Two 5.5 mm cables pass through a hollow reducer shaft that spins at 3,000 rpm, and they need a sleeve that keeps them off it. Measured back from the reducer's output face, the shaft and its pulley have a Ø29 bore and end at 84 mm, with screw heads reaching 87 mm and standing in to Ø28. In front of that face, a hub that turns slowly with the cables has a Ø34 recess, 3 mm deep, and then a Ø25 hole. The cables twist by ±190° inside the sleeve; 200 a year.

The sleeve should turn with the cables and not with the shaft, so it is held at the hub's end. A Ø33.9 × 3 mm collar fills the hub's recess and is shut in against the reducer's face. No screws are needed.

From there a Ø26 tube runs back 87 mm, past the pulley's end and level with its screw heads. It leaves 1.5 mm all round to the spinning bore, and 1 mm to the screw heads, which spin with it. The inside is Ø23, so two cables lying side by side, 11 mm wide, can twist freely.

Acetal is smooth and slides well. It is kind to the cable sleeves, and a light touch against the shaft would do little harm. The piece is drilled and turned from rod, which copes with a 1.5 mm wall, and its edges are broken where the cables pass.

The part in build123d (millimetres):

```python
"""Guard tube."""

import math
from build123d import *

LEAD_IN = 0.5  # chamfer on seats, spigots and shaft ends
SEAL_LEAD = 20  # angle of the cone over which a shaft enters its lip seal
GUARD_BORE, GUARD_COLLAR = 23, (34, 3)  # keeps the cables off the spinning J4 shaft; its collar is shut in between reducer and hub
GUARD = [(26, -87, 0), (GUARD_COLLAR[0] - 0.1, 0, GUARD_COLLAR[1])]


def polygon(corners, r=0):
    area = sum(a[0] * b[1] - b[0] * a[1] for a, b in zip(corners, corners[1:] + corners[:1]))
    with BuildSketch() as sketch:
        Polygon(*corners[::1 if area > 0 else -1], align=None)
        if r:
            fillet(sketch.vertices(), r)
    return sketch.sketch


def revolved(corners, plane=Plane.XY, blends=()):
    """(radius, z) corners turned about the plane's normal; blends are (corner, radius)."""
    with BuildPart() as body:
        with BuildSketch(Plane.XZ) as section:
            add(polygon(corners))
            for corner, r in blends:
                fillet(section.vertices().sort_by_distance((*corner, 0))[0], r)
        revolve(axis=Axis.Z)
    return body.part.moved(plane.location)


def profile(steps, inside=False, edge=LEAD_IN, cone=None):
    """The (radius, z) corners along steps of (diameter, from, to), with every edge that stands out broken; cone is (z, drop) of the one that enters a lip seal."""
    out, corners = -1 if inside else 1, []
    for k, (d, start, end) in enumerate(steps):
        for z, way, other in ((start, 1, k - 1), (end, -1, k + 1)):
            rise = out * (d - steps[other][0]) / 2 if 0 <= other < len(steps) else d
            drop = length = edge if rise > edge else 0
            if drop and cone and cone[0] == z:
                drop, length = cone[1], round(cone[1] / math.tan(math.radians(SEAL_LEAD)), 1)
            corners += [(d / 2 - out * drop, z), (d / 2, z + way * length)][::way] if drop else [(d / 2, z)]
    return [corner for corner, before in zip(corners, [None, *corners]) if not before or math.dist(corner, before) > 1e-6]


GUARD_INSIDE = [(GUARD_BORE, GUARD[0][1], GUARD[-1][2])]
steps = GUARD
bores = GUARD_INSIDE
edge = LEAD_IN
cone = None

hole = profile(bores, True, edge) if bores else [(0, steps[0][1]), (0, steps[-1][2])]

result = revolved(profile(steps, False, edge, cone) + hole[::-1])
```
